- Drives a rotor's gear wheel from a small motor in a toy helicopter.
- Wheel: acetal, 59 teeth, module 0.3, 20° pressure angle, profile shift −0.45, tip radius 9.06 mm, teeth thinned by 0.06 mm for backlash, on an axis 9.9 mm from the motor's.
- Motor shaft: plain steel, 0.8 mm, ending 4 mm from the motor's nose, which is the datum.
- The same piece serves two places. The driven wheel's teeth lie 0.7 to 1.9 mm from the nose in one and 2.7 to 3.9 mm in the other. A second, counter-turning wheel fills the other band and must not be touched.
- Torque is 0.63 mN m at most; speed up to 36,000 rpm.
- Yearly need: 400,000.

The centre distance fixes the tooth count: 2 × 9.9 / 0.3 − 59 = 7. A shift of +0.45 matches the wheel and thickens the roots of so few teeth. The tip radius is 1.455 mm and the root 0.765 mm, which clears the wheel's tips by 0.075 mm.

I mould it in nylon, which runs well against acetal and stretches over the shaft without a key. The bore is 0.75 mm, 0.05 mm tight, and is gauged to ±0.03 mm so that the loosest one still grips. Friction has to carry 0.63 / 0.4 = 1.6 N at the shaft's surface. Only 0.39 mm of wall remains under the teeth, so the lead-in is held to 0.15 mm a side.

The length is 2 mm: it covers the 1.2 mm wheel face, adds grip, and still fits beside the second wheel in both places.

The model, in build123d:

```python
"""Pinion. The motor's shaft enters at z = 0, which lies 0.15 mm from the motor's nose in one place and 2.3 mm in the other."""

import math
from build123d import *

SHAFT_PRESS = 0.05
LEAD_IN, FINE_LEAD_IN = 0.3, 0.15  # a bore's mouth opens so far a side; the second where the wall is thin
MODULE, PINION_TEETH, WHEEL_TEETH, SHIFT = 0.3, 7, 59, 0.45
PINION_ADDENDUM, WHEEL_ADDENDUM, TIP_CLEARANCE = 0.9, 1.15, 0.25
MOTOR_X = MODULE * (PINION_TEETH + WHEEL_TEETH) / 2
PINION_L = 2
MOTOR_SHAFT = 0.8


def lead_in(mouth, inward, d, side=LEAD_IN):
    """The chamfer at the mouth of a bore of that diameter."""
    return Solid.make_cone(d / 2 + side, d / 2, LEAD_IN, Plane(mouth, z_dir=inward))


PINION_TIP = MODULE * (PINION_TEETH / 2 + SHIFT + PINION_ADDENDUM)
WHEEL_TIP = MODULE * (WHEEL_TEETH / 2 - SHIFT + WHEEL_ADDENDUM)
PINION_ROOT, WHEEL_ROOT = (MOTOR_X - tip - MODULE * TIP_CLEARANCE for tip in (WHEEL_TIP, PINION_TIP))


def teeth(count, shift, root, tip, thinning=0.0):
    """An involute spur outline, pressure angle 20 degrees, with a tooth on +x; inside the base circle the flanks are radial."""
    angle = math.radians(20)
    pitch = MODULE * count / 2
    base = pitch * math.cos(angle)
    involute = lambda r: math.tan(a := math.acos(min(1, base / r))) - a
    half = lambda r: (MODULE * (math.pi / 2 + 2 * shift * math.tan(angle)) - thinning) / (2 * pitch) + involute(pitch) - involute(r)
    at = lambda r, a: (r * math.cos(a), r * math.sin(a))
    foot, step = max(root, base), 2 * math.pi / count
    flank = (foot, (foot + tip) / 2, tip)
    with BuildSketch() as outline:
        with BuildLine():
            for a in (k * step for k in range(count)):
                for side in (1, -1):
                    ThreePointArc(*[at(r, a + side * half(r)) for r in flank])
                    if root < foot:
                        Line(*[at(r, a + side * half(r)) for r in (root, foot)])
                Line(at(tip, a - half(tip)), at(tip, a + half(tip)))
                Line(at(root, a + half(root)), at(root, a + step - half(root)))
        make_face()
    return outline.sketch


with BuildPart() as pinion:
    extrude(teeth(PINION_TEETH, SHIFT, PINION_ROOT, PINION_TIP), PINION_L)
    Hole((MOTOR_SHAFT - SHAFT_PRESS) / 2)
    add(lead_in((0, 0, 0), (0, 0, 1), MOTOR_SHAFT - SHAFT_PRESS, FINE_LEAD_IN), mode=Mode.SUBTRACT)

result = pinion.part
```
